In the roll pivot of a test rover's rear axle, two sealed ball bearings, 20 x 32 x 7 mm, sit on one 20 mm shaft with 56 mm between their facing sides. Something must hold the inner rings at that distance and pass on up to 160 N of thrust from the rear wheels' pull. The inner rings measure 23.9 mm over their faces, the outer rings start at 24.3 mm and roll ±20° with the axle, and two pieces are made a year.

The piece has to touch the inner rings only, so its outside is 23.5 mm, just under their 23.9 mm. The bore is 20.1 mm and slides over the shaft. That leaves a wall of 1.7 mm.

The 0.3 mm chamfers at the bore reduce the end faces to 97 mm², so 160 N presses on them with 1.6 MPa. Plain 6061 is ample. It is turned and bored from bar and parted off, and the second end is then faced to 56 mm. The length is the size that matters, because it sets the place of the rear bearing against its retaining ring.

The model, in FreeCAD:

```python
"""Pivot spacer."""

import FreeCAD as App
import Part
from FreeCAD import Vector

B6804 = (20, 32, 7)
PIVOT_FRONT = -186
PIVOT_LIP = 4
PIVOT_BEARINGS = (PIVOT_FRONT - PIVOT_LIP - B6804[2], -260)


def turn(profile):
    points = [Vector(r, 0, z) for r, z in profile]
    face = Part.Face(Part.makePolygon(points + points[:1]))
    return face.revolve(Vector(0, 0, 0), Vector(0, 0, 1), 360)


def spacer_profile(bore, outside, length):
    """Radius and height of each corner, with the bore chamfered at both ends."""
    inner, outer, c = bore / 2 + 0.05, outside / 2, 0.3
    return [
        (inner + c, 0),
        (inner, c),
        (inner, length - c),
        (inner + c, length),
        (outer, length),
        (outer, 0),
    ]


PIVOT_SHOULDER_D = 23.5
PIVOT_SPACER = spacer_profile(B6804[0], PIVOT_SHOULDER_D, PIVOT_BEARINGS[0] - PIVOT_BEARINGS[1] - B6804[2])

result = turn(PIVOT_SPACER)
Part.show(result)
```
